A compression spring tightens the drive belt of a gripper, and it needs a fixed abutment on the motor's mounting plate. Take y across from the motor shaft's plane, z up from the gripper's underside and x out from the plate. M3 threads lie at (-4.5, 13.5) and (2.5, 13.5). The spring is 6 mm across and 18 mm long when fitted; it runs along z = 13.5, x = 5, from y = 7 to y = 25, where the last 3 mm sit in a pocket of the tensioner's arm. The arm's face is at y = 22 and must be free to swing 2 mm toward the seat. A backstop screw in the arm bears at y = 20, z = 21.5. The spring gives 20 N and the backstop about 28 N. A belt pulley turns above z = 27 and a floor lies at z = 4.2. Quantity: 200 yearly.

One small block can hold the spring and stop the arm, so I mill it from 6061, 28 × 17.5 × 10 mm.

Its end face lies at y = 20, which gives the arm its 2 mm. The spring sits in a hole 6.5 mm across and 13 mm deep, in the middle of the thickness. With the arm's pocket, all but 2 mm of its length is enclosed, so it can't buckle sideways.

The block's top is at z = 25.5. The same end face therefore also meets the backstop screw at z = 21.5, and the pulley still has 1.5 mm of air.

Two 3.4 mm holes take the M3 screws straight through the block. The nearer one leaves 2.8 mm of metal behind the spring's hole. Together the forces come to 48 N, which the clamped face holds by friction. The two screws also keep the block from turning.

The part in CadQuery (millimetres):

```python
"""Spring seat. The part's x, y and z are the brief's y, z and x: z = 0 lies on the plate.

PLATE_X, ARM_X and SPRING_X count from the gripper's middle, not from the plate.
"""

import cadquery as cq

HOUSING_L = 150
PLATE_T = 8
PLATE_X = HOUSING_L / 2 + PLATE_T
PIVOT_L = 10
ARM_HUB_T = 9.8
ARM_X = PLATE_X + (PIVOT_L - ARM_HUB_T) / 2
SEAT_Y = (-8, 20)
SEAT_Z = (8, 25.5)
SEAT_T = 10
SEAT_SCREW_Y = (-4.5, 2.5)
SPRING_Z = 13.5
SPRING_POCKET_D = 6.5
SEAT_POCKET = 13
CLEAR = {2: 2.4, 3: 3.4, 4: 4.5, 6: 6.6}

SPRING_X = ARM_X + ARM_HUB_T / 2

seat = (
    cq.Workplane("XY", origin=(SEAT_Y[0], SEAT_Z[0], 0))
    .box(SEAT_Y[1] - SEAT_Y[0], SEAT_Z[1] - SEAT_Z[0], SEAT_T, centered=False)
    .faces(">Z")
    .workplane(origin=(0, 0, SEAT_T))
    .pushPoints([(y, SPRING_Z) for y in SEAT_SCREW_Y])
    .hole(CLEAR[3])
    .faces(">X")
    .workplane(origin=(SEAT_Y[1], SPRING_Z, SPRING_X - PLATE_X))
    .hole(SPRING_POCKET_D, SEAT_POCKET)
)

result = seat
```
